The rod of a nitrogen gas spring takes the press load and also holds the charging valve. Depths count from its outer end.

- It slides 25 mm in a 20 mm bush and a polyurethane seal.
- Extended, it stops 47 mm deep against a guide face with a 25.2 mm opening, inside a 32 mm skirt. The chamber floor is 29 mm below that face.
- Loads: 11 kN on the end from a hard flat plate; 4.7 kN at the stop at 20 °C, about 6 kN at 80 °C.
- Valve core: M6 head 3 mm long, its underside 4.8 mm above a 90° sealing cone 3.9 mm across. A 2.6 mm nose and poppet reach 8.3 mm below the cone when open; the pin stands 0.8 mm above the head.
- Cover screw: head 8.2 x 2.5 mm, M6 shank 8.5 mm long, 5 x 1 O-ring on a 5.1 mm neck 1.2 to 2.7 mm below the head, with a 6.5 mm pilot between neck and head. It stays below the end.
- The inside adds at least 1.7 cm³ of gas space.
- 10,000 a year.

The seal needs a hard, very smooth surface, so the rod is turned from 42CrMo4, ground 0.06 mm under size, then hard chromed and polished to 20 f7.

The stop is a 30 mm collar, 3.5 mm high. It clears the skirt by 1 mm and leaves 29 - 25 - 3.5 = 0.5 mm above the floor at full stroke. A round relief at its root, 0.2 mm deep, lets the grinding wheel run out.

The port is stacked from the end inwards. An 8.5 mm recess, 3.8 mm deep, sinks the screw's head by 1.3 mm. A 6.6 mm gland squeezes the O-ring to 0.75 mm. M6 thread follows, then the valve cone at 21.5 mm. The screw's tip ends at 12.3 mm and the valve pin starts at 12.9 mm, so they never touch.

Below the valve cone, a 10 mm passage 25 mm long gives 2.0 cm³ of gas space. The end face carries 11 kN on about 170 mm², at 65 MPa.

The part in OpenSCAD (millimetres):

```openscad
// Rod. z = 0 is its inner end, under the collar; the outer end, from which depths count, is at z = ROD_L.

$fn = 96;

LEAD_ANGLE = 20;  // of the lead-in for the screw's O-ring
ROD_D = 20;
NOSE_R = 1.3;
ROD_L = 50.5;
ROD_UNDER = 0.06;  // ground under size; the chrome, polished to Ra 0.1, brings it to 20 f7
// the collar stops on solid steel outside the seal's groove
COLLAR_D = 30;
COLLAR_H = 3.5;
COLLAR_CHAMFER = 0.3;
// run-out for the grinding wheel
RELIEF_R = 1;
RELIEF_DEPTH = 0.2;
PORT_D = 6;
RECESS_D = 8.5;
RECESS_CHAMFER = 0.3;
RECESS_DEPTH = 3.8;
// room for the screw's O-ring; the lead-in opens wider than the ring
GLAND_D = 6.6;
GLAND_H = 2.7;
GLAND_LEAD = 1;
// from the rod's top; the tap goes 3 pitches past the seated valve's thread
THREAD_DEPTH = 19.8;
SEAT_DEPTH = 21.5;
TAP_DRILL = 5;
DRILL_POINT = 140;
// part of the gas space
PASSAGE_D = 10;
PASSAGE_L = 25;
// cone for the valve's seal
SEAT_D = 3.9;
SEAT_BORE = 3;
SEAT_ANGLE = 90;
ROD_R = (ROD_D - ROD_UNDER) / 2;
LEAD = tan(LEAD_ANGLE);
POINT = tan(90 - DRILL_POINT / 2);
SEAT_RISE = tan(90 - SEAT_ANGLE / 2);
// in the rod
HEAD_Z = ROD_L - RECESS_DEPTH;
SEAT_Z = ROD_L - SEAT_DEPTH;

passage = PASSAGE_D / 2;
drill = TAP_DRILL / 2;
seat = SEAT_D / 2;
throat = SEAT_BORE / 2;
relief = [ROD_R - RELIEF_DEPTH + RELIEF_R, COLLAR_H + RELIEF_R];
eps = 0.01;

module collar_section() {
    r = COLLAR_D / 2;
    c = COLLAR_CHAMFER;
    polygon([[0, 0], [r - c, 0], [r, c], [r, COLLAR_H - c], [r - c, COLLAR_H], [0, COLLAR_H]]);
}

module shaft_section() {
    hull() {
        square([ROD_R, ROD_L - NOSE_R]);
        square([ROD_R - NOSE_R, ROD_L]);
        translate([ROD_R - NOSE_R, ROD_L - NOSE_R]) circle(NOSE_R);
    }
}

module section() {
    difference() {
        union() {
            collar_section();
            shaft_section();
            square(relief);  // the relief runs out into the collar as its root fillet
        }
        translate(relief) circle(RELIEF_R);
    }
}

// gas passage, valve seat, thread, O-ring gland, recess for the screw's head
module bore_section() {
    polygon([
        [-eps, -eps],
        [passage + COLLAR_CHAMFER, -eps],
        [passage + COLLAR_CHAMFER, 0],
        [passage, COLLAR_CHAMFER],
        [passage, PASSAGE_L],
        [throat, PASSAGE_L + (passage - throat) * POINT],
        [throat, SEAT_Z - (seat - throat) * SEAT_RISE],
        [seat, SEAT_Z],
        [drill, SEAT_Z + (drill - seat) * POINT],
        [drill, ROD_L - THREAD_DEPTH],
        [PORT_D / 2, ROD_L - THREAD_DEPTH],
        [PORT_D / 2, HEAD_Z - GLAND_H],
        [GLAND_D / 2, HEAD_Z - GLAND_H],
        [GLAND_D / 2, HEAD_Z - GLAND_LEAD],
        [GLAND_D / 2 + GLAND_LEAD * LEAD, HEAD_Z],
        [RECESS_D / 2, HEAD_Z],
        [RECESS_D / 2, ROD_L - RECESS_CHAMFER],
        [RECESS_D / 2 + RECESS_CHAMFER, ROD_L],
        [RECESS_D / 2 + RECESS_CHAMFER, ROD_L + eps],
        [-eps, ROD_L + eps]
    ]);
}

module rod() {
    rotate_extrude()
        difference() {
            section();
            bore_section();
        }
}

rod();
```
